Paint and air hoses run through the middle of a robot's wrist and need a smooth way at least 50 mm wide. This liner stands still inside a steel sleeve that turns at up to 415°/s, and it keeps hoses and gear grease apart. Measured forward from the forearm's front face, the sleeve has a 65 mm bore from 18 to 206 mm, and the next liner begins at 194 mm. The forearm offers a recess 86 mm in diameter and 8 mm deep behind that face, with an 80 mm open channel leading into it. Two M5 screws in that face, opposite each other and 50 mm from the axis, carry washers 25 mm in diameter that reach 5.5 mm over the recess and keep the liner in it. An O-ring of 2 mm cord seals in the recess, and an X-ring of 2.62 mm cord seals in the sleeve's bore. Hoses rub and twist inside; solvent may drip. Yearly need: 400.

Acetal slides well against both hoses and steel and stands up to grease and solvent. At 400 a year a mould for a 200 mm tube would not pay, so I turn it from tube.

The bore is 56 mm. At the rear it opens as a funnel to 78 mm, which leads hoses from the channel into the bore; at the front it flares to 59 mm. The liner ends at 192 mm, 2 mm short of its neighbour.

A flange of 85.7 mm fills the recess flush with the forearm's face and has a groove for the O-ring. Near the front a groove with a 60.4 mm floor leaves 2.3 mm for the X-ring, a squeeze of 0.32 mm. Under that groove 2.2 mm of wall remains.

A 64.8 mm land round this seal guides the liner in the turning bore with 0.1 mm of play each side. Behind it the tube is relieved to 64.4 mm, so it rubs only near its front end; the flange holds the rear.

CAD program (FreeCAD, mm):

```python
"""Wrist liner."""

import FreeCAD as App
import Part
from FreeCAD import Vector

WRIST_X = 1070
FOREARM_X1 = 840
WRIST_POINT = WRIST_X - FOREARM_X1
LEAD_IN = 0.5
TROUGH_R = 40
RING_W = 16
RING_Z = {"roll": 38, "bend": 20, "twist": 2}
WRIST_BORE = 65
LINER_BORE = 56
LINER_LEG = 36
LINER_GROOVE = (60.4, 3.15)
LINER_SEAL_IN = 5
LINER_LAND_D = WRIST_BORE - 0.2
LINER_LAND_L = 5


def steps(z, *sizes):
    """Corners of a stepped line that starts at z; each size is (diameter, z at which it ends)."""
    starts = [z, *(end for _, end in sizes)]
    return [p for start, (d, end) in zip(starts, sizes) for p in ((d, start), (d, end))]


def chamfered(line, side):
    """A turned line as (radius, z), with a lead-in on each square outer corner; side is 1 outside and -1 in a bore."""
    points = [complex(d / 2, z) for d, z in line]
    points, out = [points[0] - 2 * side, *points, points[-1] - 2 * side], []
    for a, b, c in zip(points, points[1:], points[2:]):
        u, v, size = (b - a) / abs(b - a), (c - b) / abs(c - b), min(LEAD_IN, abs(b - a) / 3, abs(c - b) / 3)
        out += [b - u * size, b + v * size] if side * (v / u).imag > 0.99 else [b]
    return [(p.real, p.imag) for p in out]


def section(points):
    """Face in the XZ plane through points given as (radius, z)."""
    corners = [Vector(r, 0, z) for r, z in points]
    return Part.Face(Part.makePolygon(corners + corners[:1]))


def turn(outside, inside, necks):
    """Makes a turned body."""
    half = section(chamfered(outside, 1) + chamfered(inside, -1)[::-1])
    for d, z0, z1 in necks:
        half = half.cut(section([(d / 2, z0), (d, z0), (d, z1), (d / 2, z1)]))
    return half.Faces[0].revolve(Vector(0, 0, 0), Vector(0, 0, 1), 360)


LINER_SEAT_D = 86
LINER_SEAT_L = 8
TWIST_TOP = RING_Z["twist"] + RING_W
LINER_END_Z = WRIST_POINT - LINER_LEG - 2
LINER_D, LINER_SEAL_Z = WRIST_BORE - 0.6, LINER_END_Z - LINER_SEAL_IN

result = turn(
    steps(-LINER_SEAT_L, (LINER_SEAT_D - 0.3, 0), (LINER_LAND_D, LINER_END_Z)),
    [(2 * TROUGH_R - 2, -LINER_SEAT_L), *steps(-1, (LINER_BORE, LINER_END_Z - 2)), (LINER_BORE + 3, LINER_END_Z)],
    necks=[(d, z - w / 2, z + w / 2) for (d, w), z in ((LINER_GROOVE, LINER_SEAL_Z), ((LINER_SEAT_D - 3.2, 2.7), -LINER_SEAT_L / 2))]
    + [(LINER_D, TWIST_TOP - 2, LINER_SEAL_Z - 2 * LINER_LAND_L)],
)
Part.show(result)
```
